In a pneumatic gripper this piece links a piston rod to the jaw that slides above it. Heights are from the rod's axis; depths are from the jaw's tail face, outward.

- Jaw tail: covers heights 28 to 54. Two M6 threads at 33.5 and 46; two 3 mm dowels at 39.75, ±5 from the middle.
- Rod nose: ends at depth 3, with flats 11 apart. Its M6 shoulder screw, 8 x 10, has a 13 mm head and seats 5.85 deep in the rod.
- Jaw play shifts this piece up to 0.14 against the rod; no side load may reach the rod. The rod must not turn while its screw is tightened.
- Slot around it: 17 wide, floor 9 below the axis; depth available 16.
- Thrust at 8 bar: 1,005 N away from the jaw, 844 N toward it, for millions of cycles.
- 400 a year.

The thrust acts 33.5 mm below the lower screw, so this is a bending piece: 1,005 x 33.5 = 33.7 N m. With 13 mm of thickness and 16.5 of width, the section through that screw's counterbore sees about 190 MPa. Tempered 42CrMo4 stands this for good; aluminium would tire. I mill it from bar and plate it with nickel.

The lower end is round about the rod's axis and clears the slot's floor by 0.75.

The rod is held but not clamped. The hole for the 8 mm shoulder is 8.6, which leaves 0.3 all round against the 0.14 of shift. A 4 mm web lies between the screw's head and the rod's nose, with 0.15 of end float. A cross slot, 3 deep and 11.6 wide, takes the rod's flats and stops it turning.

All screw heads lie in counterbores, and the dowels are pressed in from the jaw's side.

CAD program (build123d, mm):

```python
"""Driver. Outer face at x = 0, the rod's axis at z = 0."""

from collections import namedtuple
from build123d import *

EDGE_BREAK, SMALL_CHAMFER = 0.4, 0.3
JAW_TOP_Z = 84
DRIVER_T, DRIVER_W, DRIVER_CHAMFER = 13, 16.5, 0.5
DRIVER_SCREW_ZS = (63.5, 76)
PIN_D = 3
PIN_YS = (-5, 5)
PIN_HOLE_DEPTH = 5
PIN_Z = sum(DRIVER_SCREW_ZS) / 2
AXIS_Z = 30
ROD_FLOAT = 0.3
FLATS_W = 11
FLATS_SLOT_DEPTH = 3
SHOULDER_D = 8
Screw = namedtuple("Screw", "d length head key hole bore sunk")
DRIVER_SCREW = Screw(6, 16, 10, 5, 6.6, 11, 6.2)  # ISO 4762, 10.9; 12 N m
ROD_SCREW = Screw(6, 11, 13, 4, SHOULDER_D + 2 * ROD_FLOAT, 14, 6)  # ISO 7379, the length beyond its shoulder; 6 N m, against the rod and not the driver
DRIVER_H = JAW_TOP_Z - AXIS_Z
DRIVER_HOLES = [(0, ROD_SCREW), *[(z - AXIS_Z, DRIVER_SCREW) for z in DRIVER_SCREW_ZS]]
UNDER_TOP = (Align.CENTER, Align.CENTER, Align.MAX)


def mouth(at, along):
    """The place of a hole or screw that enters at a point and runs along a direction."""
    return Plane(at, z_dir=-Vector(along)).location


def chamfered_hole(d, depth, edge):
    """Cuts a hole with a 45 degree lead-in at the current locations."""
    Cylinder(d / 2, depth, align=UNDER_TOP, mode=Mode.SUBTRACT)
    Cone(d / 2, d / 2 + edge, edge, align=UNDER_TOP, mode=Mode.SUBTRACT)


with BuildPart() as driver:
    with BuildSketch(Plane.YZ):
        Circle(DRIVER_W / 2)
        Rectangle(DRIVER_W, DRIVER_H, align=(Align.CENTER, Align.MIN))
    extrude(amount=DRIVER_T)
    chamfer(driver.edges().filter_by(lambda e: e.center().X < 0.01 or e.center().X > DRIVER_T - 0.01 or e.center().Z > DRIVER_H - 0.01), DRIVER_CHAMFER)
    for z, screw in DRIVER_HOLES:
        with Locations(mouth((0, 0, z), (1, 0, 0))):
            Hole(screw.hole / 2, DRIVER_T)
            chamfered_hole(screw.bore, screw.sunk, EDGE_BREAK)
    # On the jaw's side: the slot for the rod's flats, and the dowel holes
    with Locations((DRIVER_T, 0, 0)):
        Box(FLATS_SLOT_DEPTH, DRIVER_W, FLATS_W + 2 * ROD_FLOAT, align=(Align.MAX, Align.CENTER, Align.CENTER), mode=Mode.SUBTRACT)
    with Locations(*[mouth((DRIVER_T, y, PIN_Z - AXIS_Z), (-1, 0, 0)) for y in PIN_YS]):
        chamfered_hole(PIN_D, PIN_HOLE_DEPTH, SMALL_CHAMFER)

result = driver.part
```
